- Two jobs on a roller table's near rail: stiffen the rail under a roller bearing, and lead the emergency stop cord along the rail.
- The rail is a channel, 140 mm high with 60 mm flanges, 8 mm thick throughout and open outward. Datum: its back y = 0, its top z = 0, outward positive.
- A bar 40 mm wide and 16 mm thick lies under the middle of the top flange and takes the bearing's bolts, 79.5 mm to either side of the bearing's middle.
- The bearing stands over y = 30 and presses down with up to 12.3 kN, when a 5 t piece lies at the table's edge.
- The cord is 4 mm thick and runs along the rail at y = 100, z = -50. It must slide freely.
- The rollers' tops are at z = 111. A crane sets work down on them, which must not strike the cord's guide.
- Needed: 60 a year, three for each table.

Since a stiffener is wanted at these places anyway, I let it carry the cord's eye too. That saves a separate bracket. It is one flat profile in 8 mm S235, laser-cut, welded into the rail and painted.

The body is 52 mm wide and fills the channel from the web to the flanges' edge. Its 107.4 mm height leaves 0.3 mm above and below, so it slides in from the open side before welding. It stands midway between the bearing's bolts. If it took the whole 12.3 kN, the 38 mm of its top edge under the bar would see 12,300 / (38 × 8) = 40 MPa.

An ear 28 mm high reaches out from the body to the cord's line. Its 14 mm eye leaves 5 mm round the cord and has 7 mm of steel about it. The ear's top is 36 mm below the rail's top and 147 mm below the rollers' tops, out of the way of work that lies on them.

The part in OpenSCAD (millimetres):

```openscad
// Cord rib. A rib with an eye for the stop cord, below the rollers and out of the work's way
// The rail's back is y = 0 and its top z = 0, but outward is -y here

$fn = 96;

RAIL_TOP = 660;
RAIL = [140, 60, 8];  // height, flange, thickness
RAIL_RIB_T = 8;
RAIL_RIB_R = 4;
NUT_BAR = [40, 16];  // under the top flange, for the bolts of the pillow blocks
PILLOW_BOLT_L = RAIL[2] + NUT_BAR[1];
CORD_EYE = 14;
CORD_RIB_EYE = [40, 610];
GAP = 0.3;  // above and below the rib

flange = RAIL[1];
y = -flange - CORD_RIB_EYE[0];
z = CORD_RIB_EYE[1] - RAIL_TOP;

// The body, which stands in the rail under a roller bearing
module rail_rib() {
    height = RAIL[0];
    t = RAIL[2];
    bottom = t - height + GAP;
    top = -PILLOW_BOLT_L - GAP;

    offset(r = RAIL_RIB_R) offset(delta = -RAIL_RIB_R)
        translate([-flange, bottom]) square([flange - t, top - bottom]);
}

// The ear runs into the rib by the rib's thickness
module ear() {
    hull() {
        translate([y, z]) circle(r = CORD_EYE);
        translate([-flange, z - CORD_EYE]) square([RAIL_RIB_T, 2 * CORD_EYE]);
    }
}

rotate([90, 0, 90])
    linear_extrude(height = RAIL_RIB_T, center = true)
        difference() {
            union() {
                rail_rib();
                ear();
            }
            translate([y, z]) circle(d = CORD_EYE);
        }
```
